Carry the live side of a three-pole, 240 V fused switch. Datum: the middle line jaw's bolt axis and the deck's top; x runs toward the fuses.

- Lanes at 38 mm pitch, copper 16 mm wide. M5 bolts at x 0, 53 and 89, each in a 10 mm steel limiter with a 13 mm flange beneath.
- Steel frames at y -61.4 and 62, screwed in at x 23 and 106, 7 mm down.
- Arc hood screwed on at x -19.5, y ±56, 7 mm down; a 1.5 mm barrier stands across the deck at x 15.5.
- Jumpers wrap round the head end.
- Fuse bodies, 27 mm across, start at x 101.5, axis 24.2 mm up. Leave them free for a puller beyond x 140.

Opposite poles need 19 mm through air and 31.8 mm over surfaces. Arcs strike nearby. 1,500 a year.

Creepage shapes this part, so I mould it. Compression-moulded BMC resists tracking and heat, and gives deck, ribs and fins in one shot with up to 1 degree of draft. Side cores make the screw holes.

The deck is 5 mm thick on two beams, with cross ribs 9 mm wide that reach both frames. Kerbs 9 mm high line each lane and keep the copper from turning. Underneath, limiter flanges are only 25 mm apart, so a rib 4 mm deep between lanes makes the surface path 25 + 8 = 33 mm. Short ribs carry on past the head end beside the jumpers.

The fuses are 11 mm apart. A fin 4 mm thick and 42 mm high stands between them, rising above their 37.7 mm tops; the way over it is about 26 mm. It ends at x 133, clear of the puller.

Two horns at y ±56 take the hood's screws, away from the jumpers. A 2 mm gap across the kerbs seats the barrier.

The part in CadQuery (millimetres):

```python
"""Line base. x is the brief's less 147; y and z are the brief's, but NEAR and FAR are counted from its y 12."""

import cadquery as cq

SHEET = 1.5
HEAVY = 4
DRAFT, PLAY = 1, 0.2
PILOT = 3.6
PILOT_L = 12.5
SPACER = 5
POLE_PITCH = 38
MID_Y = -12
DECK_T = 5
RIB_H = 14
STRAP_W = 16
LIMITER_D = 10
CLIP_L = 20
LANES = (-POLE_PITCH, 0, POLE_PITCH)
LINE_X, HEEL_X, FUSE_X = -147, -94, -58
LINE_RIBS = (-124, -41)
BEAM_Y = 50
HORN_Y = 56
FIN_REACH, FIN_T, FIN_H, OVERHANG = 44, 4, 42, 7  # UL 98 between poles: 3/4 inch through air, 1 1/4 over surfaces
HOOD_X = -166.5
HOOD_L = 35
HOOD_W = 122
FAR = 50  # inner face of the far frame
HEX_L = 3 * POLE_PITCH + HEAVY
NEAR = FAR - HEX_L - SPACER - 2 * PLAY


def rounded(length, width, radius):
    return cq.Sketch().rect(length, width).vertices().fillet(radius)


def base(start, end, lane, bolts, ribs, rib_h, screws, fin, horn=0):
    """A deck with a lane for each pole, on two beams, and cross ribs that reach the frames."""
    middle, length = (start + end) / 2, end - start
    kerb_h, keel, between = 9, -DECK_T - 4, (-POLE_PITCH / 2, POLE_PITCH / 2)
    p = (
        cq.Workplane("XY")
        .pushPoints([(middle, 0)])
        .rect(length, 2 * BEAM_Y)
        .extrude(-DECK_T, taper=DRAFT)
        .pushPoints([(middle, y + s * (lane / 2 + 1.8)) for y in LANES for s in (-1, 1)])
        .placeSketch(rounded(length - 2, 3, 1))
        .extrude(kerb_h, taper=DRAFT)
        .pushPoints([(middle, y) for y in between])  # lengthen the creepage
        .rect(length - 2, 3)
        .extrude(keel, taper=DRAFT)
    )
    for height in (FIN_H, keel):  # fins between the fuses' live end caps
        p = (
            p.pushPoints([(sum(fin) / 2, y) for y in between])
            .placeSketch(rounded(fin[1] - fin[0], FIN_T, 1.5))
            .extrude(height, taper=DRAFT)
        )
    if horn:
        rib_l = OVERHANG + CLIP_L
        for height in (kerb_h, keel):  # ribs follow the jumpers round the end of the deck, clear of their bends
            p = (
                p.pushPoints([(start - OVERHANG + rib_l / 2, y + aside) for y in between for aside in (-8, 8)])
                .placeSketch(rounded(rib_l, 3, 1))
                .extrude(height, taper=DRAFT)
            )
    p = p.pushPoints([(middle, -BEAM_Y), (middle, BEAM_Y)]).rect(length, 9).extrude(-RIB_H, taper=DRAFT)
    if horn:  # these carry the hood, and hold its screws away from the jumpers
        p = (
            p.pushPoints([(start - horn + (HOOD_L + 4) / 2, y) for y in (-HORN_Y, HORN_Y)])
            .rect(HOOD_L + 4, 9)
            .extrude(-RIB_H, taper=DRAFT)
        )
    p = (
        p.pushPoints([(x, (NEAR + FAR) / 2 - MID_Y) for x in ribs])
        .rect(9, FAR - NEAR)
        .extrude(-rib_h, taper=DRAFT / 2)
    )
    for y in (NEAR, FAR):
        p = p.cut(
            cq.Workplane("XZ", origin=(0, y - MID_Y, 0))
            .pushPoints([(x, -z) for x in ribs for z in screws])
            .circle(PILOT / 2)
            .extrude(PILOT_L, both=True)
        )
    if horn:
        p = p.cut(
            cq.Workplane("YZ", origin=(start - horn, 0, -RIB_H / 2))
            .pushPoints([(-HORN_Y, 0), (HORN_Y, 0)])
            .circle(PILOT / 2)
            .extrude(PILOT_L, both=True)
        )
        p = (
            p.pushPoints([(HOOD_X + HOOD_L + SHEET / 2, 0)])  # the arc barrier stands in this gap
            .rect(SHEET + 0.5, HOOD_W)
            .cutBlind(RIB_H, taper=-DRAFT)
        )
    return (
        p.pushPoints([(x, y) for x in bolts for y in LANES])
        .circle((LIMITER_D + 0.1) / 2)
        .cutBlind(-DECK_T, taper=-DRAFT)
    )


start = LINE_X - CLIP_L / 2

result = base(start, LINE_RIBS[1] + 5, STRAP_W, (LINE_X, HEEL_X, FUSE_X), LINE_RIBS, RIB_H, [RIB_H / 2],
              (FUSE_X, FUSE_X + FIN_REACH), start - HOOD_X)
```
